On the deck of an outdoor robot stands a low electronics box, and this part forms its left side and the left half of its rear. Measured from the deck's top at the middle of the box's rear face, with x forward, the side's outer face is 105 mm to the left and runs to x = 250, where a front panel fits inside it; the lid's underside is 57 mm up as far as x = 195 and then falls at 20°, with foam that is squeezed to 2 mm beneath it. Two M16 socket bodies pass through the side at x = 144 and 214, 18 mm up, and the rear half must let out battery gas through at least 2.4 cm² near the top, behind a lid lip that hangs down to 35 mm above the deck; 20 are needed a year, and rain must stay out.

Side and rear half are one L of 2 mm 5052 sheet, so the rear corner is a fold and needs no weld. The sheet welds to the aluminium deck, to the front panel and to the opposite wall at the middle of the rear.

The wall is 55 mm high, 2 mm under the lid, and its top edge falls at 20° from x = 195 to 35 mm at the front. The foam therefore has nearly the same gap all along.

Gas leaves by four slots of 34 × 3 mm, about 1 cm² each, so 4 cm² in all. They lie 41 to 52 mm above the deck, which is above the lower edge of the lid's lip, so falling rain cannot reach them directly.

The socket holes are 16.3 mm, a loose fit on the 16 mm bodies. All openings are laser-cut in the flat before the single fold.

CAD program (build123d, mm):

```python
"""Left box wall, placed as on the robot: the deck's top at the middle of the box's rear face is at (-420, 0, 333)."""

import math
from build123d import *

X, Y, Z = Vector(1, 0, 0), Vector(0, 1, 0), Vector(0, 0, 1)  # forward, left, up
SIDES = (-1, 1)  # right, left
CUT = Mode.SUBTRACT
COVER = 2
SEAL = 2
DECK = 333
BOX_REAR, BOX_KNEE, BOX_FRONT, BOX_Y, BOX_TOP, BOX_SLOPE = -420, -225, -170, 105, 390, 20  # the sloping front clears the lift actuators of the robot's arm when it is fully raised
BOX_BROW = BOX_TOP - (BOX_FRONT - BOX_KNEE) * math.tan(math.radians(BOX_SLOPE))
HIGH_VENT, HIGH_VENTS = (34, 3), [(s * y, z) for s in SIDES for y in (26, 66) for z in (376, 383)]
SOCKET_Z = 351
SIDE_SOCKETS = {"radio": (-294, -1), "horn": (-276, 1), "charge": (-206, 1)}


def on(at, z, x=None):
    """A place at a point, with its z along a direction."""
    z = Vector(z).normalized()
    return Plane(Vector(at), x_dir=x or (Y if abs(z.X) > 0.99 else X - z * z.X), z_dir=z).location


def outline(*corners):
    """A sketch through corners (x, y) or (x, y, radius)."""
    flat = [c[:2] for c in corners]
    area = sum(a[0] * b[1] - a[1] * b[0] for a, b in zip(flat, flat[1:] + flat[:1]))
    with BuildSketch() as sketch:
        Polygon(*(flat if area > 0 else flat[::-1]), align=None)
        for c in corners:
            if len(c) > 2:
                fillet(sketch.vertices().sort_by_distance((c[0], c[1], 0))[0], c[2])
    return sketch.sketch


def folded(path, t, r):
    """The section of a sheet t thick that lies left of path, bent at the inside radius r."""
    path = [Vector(p) for p in path]
    lefts = [Z.cross(b - a).normalized() for a, b in zip(path, path[1:])]
    near, far = [], []
    for p, a, b in zip(path, lefts[:1] + lefts, lefts + lefts[-1:]):
        q, turn = p + (a + b) * (t / (1 + a.dot(b))), a.cross(b).Z
        radii = [(), ()] if abs(turn) < 1e-6 else [(r + t,), (r,)] if turn > 0 else [(r,), (r + t,)]
        near.append((p.X, p.Y, *radii[0]))
        far.append((q.X, q.Y, *radii[1]))
    return outline(*near, *far[::-1])


def along_x(sketch, x0, x1, mode=Mode.ADD):
    extrude(Plane.YZ.offset(x0) * sketch, x1 - x0, dir=X, mode=mode)


def along_y(sketch, y0, y1, mode=Mode.ADD):
    extrude(Plane.XZ.offset(-y0) * sketch, y1 - y0, dir=Y, mode=mode)


def along_z(sketch, z0, z1, mode=Mode.ADD):
    extrude(Plane.XY.offset(z0) * sketch, z1 - z0, dir=Z, mode=mode)


def bosses(points, way, d, length, mode=Mode.ADD):
    with Locations(*[on(p, way) for p in points]):
        Cylinder(d / 2, length, align=(Align.CENTER, Align.CENTER, Align.MIN), mode=mode)


def holes(points, way, d, depth=None):
    """Holes from points along way; right through the piece if no depth is given."""
    if depth:
        bosses(points, way, d, depth, CUT)
    else:
        bosses([Vector(p) - Vector(way) * 1000 for p in points], way, d, 2000, CUT)


def vents(places, size, x0, x1):
    """Level slots through a wall that faces along x."""
    with BuildSketch() as slots:
        with Locations(*places):
            SlotOverall(*size)
    along_x(slots.sketch, x0, x1, CUT)


side = 1

with BuildPart() as wall:
    along_z(folded([(BOX_FRONT, side * BOX_Y), (BOX_REAR, side * BOX_Y), (BOX_REAR, 0)][::side], COVER, COVER), DECK, BOX_TOP - SEAL)
    along_y(outline((BOX_KNEE, BOX_TOP - SEAL), (BOX_FRONT, BOX_BROW - SEAL), (BOX_FRONT, BOX_TOP)), -BOX_Y, BOX_Y, CUT)
    holes([(x, 0, SOCKET_Z) for x, s in SIDE_SOCKETS.values() if s == side], Y, 16.3)  # M12 sockets with an M16 body
    vents([(y, z) for y, z in HIGH_VENTS if y * side > 0], HIGH_VENT, BOX_REAR, BOX_REAR + COVER)

result = wall.part
```
